Among the spare weapons packed with a toy battle robot, 100,000 a year, is a single-bladed axe of up to 4 g, whose head should stand well clear of the hand and have no sharp points. It plugs by hand into a springy fist with a 5.0 mm through hole, 19.6 mm deep and straight only over the middle 5.6 mm; 10.4 to 10.65 mm below the fist's upper face a small barb stands 0.35 mm into the hole to keep the weapon in, and hits of up to 0.5 N reach the blade.

An axe puts its weight at the far end, so I keep the head thin: a web of 1.3 mm, a rim 3 mm thick and 1.3 mm wide, and three raised ribs. The blade reaches 33.5 mm to one side of the shaft's axis. Behind it an open loop balances the look without adding a solid lump.

The material is polypropylene, which takes knocks without cracking. The mould parts in the blade's plane.

The shaft tapers from 5.2 mm at the guard to 4.4 mm at 34.5 mm. A groove on each face leaves 2.2 mm between them, which thins most of the shaft; the thickest plastic, over 5 mm at the guard, stays solid and sets the cooling time.

Below the 7 mm guard the handle has ribs of 5.08 mm at a pitch of 2.5 mm. They grip the hole lightly, and the gap from 9.8 to 10.8 mm lets the barb drop in. The blade's points are rounded to 0.7 mm; the loop's two outer corners are not yet rounded, and need it too.

CAD program (build123d, mm):

```python
"""Axe."""

from math import dist, radians, tan
from build123d import *

BARB_ANGLE = 50
HANDLE, HANDLE_GRIP, HANDLE_PITCH, GUARD_D = 5, 0.08, 2.5, 7
HANDLE_CORES = [4.3, 4.1, 3.8, 3.6, 3.6, 3.6, 3.6, 3.6]  # behind each rib: thickest where the fist bends the handle most
BLADE, BLADE_RIM, RIM_W, SHAFT_D, SHAFT_ROOT, POINT_R = 1.3, 3, 1.3, 4.4, 5.2, 0.7


def prism(plane, outline, depth, taper=0):
    with BuildPart() as part:
        with BuildSketch(plane):
            Polygon(*outline, align=None)
        extrude(amount=depth, dir=plane.z_dir, taper=taper)
    return part.part


UP = (0, 0, 1)


def shape(outline):
    """A face from corners; a corner with four numbers is reached by an arc through the first two."""
    with BuildSketch() as sketch:
        with BuildLine():
            for a, b in zip(outline[-1:] + outline, outline):
                ThreePointArc(a[-2:], b[:2], b[2:]) if len(b) == 4 else Line(a[-2:], b)
        make_face()
    return sketch.sketch


def blade(outline, ribs=(), holes=(), rim=BLADE_RIM, rib_h=BLADE_RIM - 0.6):
    """One face of it, from the parting plane up."""
    face = shape(outline)
    with BuildPart() as part:
        with BuildSketch():
            # Every point is rounded off, for a child's hands
            add(face)
            offset(amount=-POINT_R)
            offset(amount=POINT_R)
        extrude(amount=rim / 2, dir=UP)
        with BuildSketch(Plane.XY.offset(BLADE / 2)):
            add(face)
            offset(amount=-RIM_W)
        extrude(amount=rim, dir=UP, mode=Mode.SUBTRACT)
        for points in ribs:
            with BuildSketch():
                SlotArc(Edge.make_three_point_arc(*points) if len(points) == 3 else Edge.make_line(*points), 1)
            extrude(amount=rib_h / 2, dir=UP)
        for hole in holes:
            add(prism(Plane.XY, hole, rim), mode=Mode.SUBTRACT)
    return part.part


def handle(shaft=2.5):
    """The ribbed grip, its guard ring and the shaft up to the blade."""
    r, flank, cores = (HANDLE + HANDLE_GRIP) / 2, 0.35, [d / 2 for d in HANDLE_CORES]
    # The neck has the socket's full size from the guard to the first rib, and a radius at each end of the guard
    profile = [(0, shaft), (SHAFT_D / 2 if shaft > 10 else SHAFT_ROOT / 2, shaft), (SHAFT_ROOT / 2, 1.5), (GUARD_D / 2, 1.4), (GUARD_D / 2, 0), (r, 0)]
    for k, core in enumerate(cores):
        y = -k * HANDLE_PITCH
        if k:
            profile += [(cores[k - 1], y - 0.8), (r - flank, y - 0.9), (r, y - 0.9 - flank / tan(radians(BARB_ANGLE)))]
        profile += [(r, y - 1.8), (r - flank, y - 2.2), (core, y - 2.3)]
    with BuildPart() as part:
        with BuildSketch() as section:
            Polygon(*profile, (0, profile[-1][1]), align=None)
            fillet([corner for corner in section.vertices() if min(dist((corner.X, corner.Y), root) for root in (profile[2], profile[5])) < 0.01], 0.5)
        revolve(axis=Axis.Y)
        if shaft > 10:
            with BuildSketch(Plane.XY.offset(1.1)):
                with Locations((0, shaft / 2)):
                    SlotOverall(shaft - 7, 1.4, rotation=90)
            add([groove := extrude(amount=2, mode=Mode.PRIVATE), groove.mirror(Plane.XY)], mode=Mode.SUBTRACT)
    return part.part


def trefoil(y):
    """The ring on an axe's head."""
    with BuildPart() as part:
        with BuildSketch():
            with Locations((0, y)), PolarLocations(1.6, 3, start_angle=90):
                Circle(2.9)
                Circle(1.5, mode=Mode.SUBTRACT)
            with Locations((0, y)):
                Circle(1, mode=Mode.SUBTRACT)
        extrude(amount=1.1)
    return part.part


outline = [(5, 33.5), (5, 45.5), (-3, 45.5), (-10, 49, -12.5, 60), (-33.5, 37, -10.5, 15.5), (-10.5, 26.5, -2.5, 33.5)]
ribs = [[(-12.3, 26), (-19, 37), (-11, 49.5)], [(-1.5, 34.2), (-1.5, 44.8)], [(1.5, 34.2), (1.5, 44.8)]]
with BuildPart() as part:
    add([blade(outline, ribs), trefoil(48.5)])
    with BuildSketch():
        add(shape([(4, 35.5), (10.3, 33.2), (11, 39.5, 10.3, 45.8), (4, 43.5)]))
        offset(amount=-RIM_W, mode=Mode.SUBTRACT)
    extrude(amount=1.1, dir=UP)
    mirror(about=Plane.XY)
    add(handle(34.5))

result = part.part
```
